Along each side of a robot track a row of covers keeps dust off the guide rail. This one closes the last metre of a 5 m bed section, on the right-hand end as seen from outside.

Widths are from the bed's middle, heights from the floor, lengths from the section's end face.
- Two brackets carry it: top face at 397.5 high, reaching from 378.5 to 498 out; outer face at 498.
- Their M5 threads lie at lengths 105 and 985: on top at 390.5 and 465.5 out, on the side at 214 high.
- The next cover begins at length 1,000.
- The beam behind it ends at 260 high, and the cover must overlap it.
- A joint flange, 20 thick at the section's end, sticks out to 555 and up to 260 high.
- A moving plate passes underneath at 375 high, and a moving column at 367 out.
- No one stands on it. 320 a year.

One folded sheet does it: a top 129 wide, a skirt 200 deep, and a 13 mm lip along the inner edge. The lip stiffens the long free edge and hides the brackets' ends. It hangs to 387 high, 12 above the moving plate, and stays 4.5 clear of the column.

The lip's bend sets the width. The brackets' square ends reach in to 378.5, and a top 127 wide would be flat underneath only from 380 out, so their top edges would hold the sheet up by 0.3. At 129 the underside is flat from 378, which clears them by 0.5. The other covers in the row need the same width for their edges to line up, so I ask their designer for it.

The skirt reaches down to 200, so it overlaps the beam by 60. There it would hit the joint flange, so its end corner has a notch 22 long and 62 high, which leaves about 2 mm round the flange.

The cover is 999 long, half a millimetre short at each end for the seams. Six 5.5 holes match the brackets.

I use 2.5 sheet in S355, laser-cut with its holes and notch, bent to a 4 mm inside radius and painted. The lip is bent first, while the sheet is still flat enough to reach it; the skirt follows.

CAD program (FreeCAD, mm):

```python
"""Right end cover. Its skirt is notched for the ear of the section's flange.

x = 0 is the skirt's outer face, 500.5 from the bed's middle; z = 0 is the cover's top, 400 above the floor;
y = 0 is the section's middle, so that the section's end face lies at y = 2500.
"""

import FreeCAD as App
import Part
from FreeCAD import Vector

SECTION_L = 5000
BED_Z = 60
PLATE_T = 20
BEAM_H = 200
BEAM_TOP = BED_Z + BEAM_H
CLEAR = {5: 5.5, 6: 6.6, 8: 9, 10: 11, 12: 13.5, 16: 17.5, 20: 22}  # ISO 273 clearance holes
SEAM = 0.5
COVER_T, COVER_R, COVER_TOP, COVER_W, COVER_LIP, SKIRT_H = 2.5, 4, 400, 129, 13, 200  # the width keeps the lip's bend off the brackets' ends
COVER_PROFILE = [
    (-COVER_W, -COVER_LIP),
    (-COVER_W, 0),
    (0, 0),
    (0, -SKIRT_H),
    (-COVER_T, -SKIRT_H),
    (-COVER_T, -COVER_T),
    (COVER_T - COVER_W, -COVER_T),
    (COVER_T - COVER_W, -COVER_LIP),
]
COVER_SCREW_XS, SKIRT_SCREW_Z = (-110, -35), -186
COVER_PITCH = 1000
BRACKET_YS = (-2380, *[(k - 1.5) * COVER_PITCH for k in range(4)], 2380)
BRACKET_HOLE_Y = 15
END_COVER_START = BRACKET_YS[4] + SEAM
END_COVER_END = SECTION_L / 2 - SEAM
END_COVER_SCREW_YS = [y + BRACKET_HOLE_Y for y in BRACKET_YS[4:]]
EAR_NOTCH_L, EAR_NOTCH_H = PLATE_T + 2, BEAM_TOP + 2 - (COVER_TOP - SKIRT_H)


def bend_edges(shape, length, z):
    """The edges along the sheet's full length at height z."""
    return [e for e in shape.Edges if abs(e.Length - length) < 1e-4 and abs(e.CenterOfMass.z - z) < 1e-4]


def cover(y0, y1, screw_ys):
    length = y1 - y0
    points = [Vector(x, y0, z) for x, z in COVER_PROFILE]
    section = Part.Face(Part.makePolygon(points + points[:1]))
    sheet = section.extrude(Vector(0, length, 0))
    sheet = sheet.makeFillet(COVER_R + COVER_T, bend_edges(sheet, length, 0))
    sheet = sheet.makeFillet(COVER_R, bend_edges(sheet, length, -COVER_T))

    holes = []
    for y in screw_ys:
        for x in COVER_SCREW_XS:
            holes.append(Part.makeCylinder(CLEAR[5] / 2, 3 * COVER_T, Vector(x, y, -2 * COVER_T)))
        holes.append(Part.makeCylinder(CLEAR[5] / 2, 3 * COVER_T, Vector(-2 * COVER_T, y, SKIRT_SCREW_Z), Vector(1, 0, 0)))
    return sheet.cut(holes)


sheet = cover(END_COVER_START, END_COVER_END, END_COVER_SCREW_YS)
notch = Part.makeBox(
    4 * COVER_T, 2 * EAR_NOTCH_L, 2 * EAR_NOTCH_H,
    Vector(-2 * COVER_T, END_COVER_END - EAR_NOTCH_L, -SKIRT_H - EAR_NOTCH_H),
)

result = sheet.cut(notch)
Part.show(result)
```
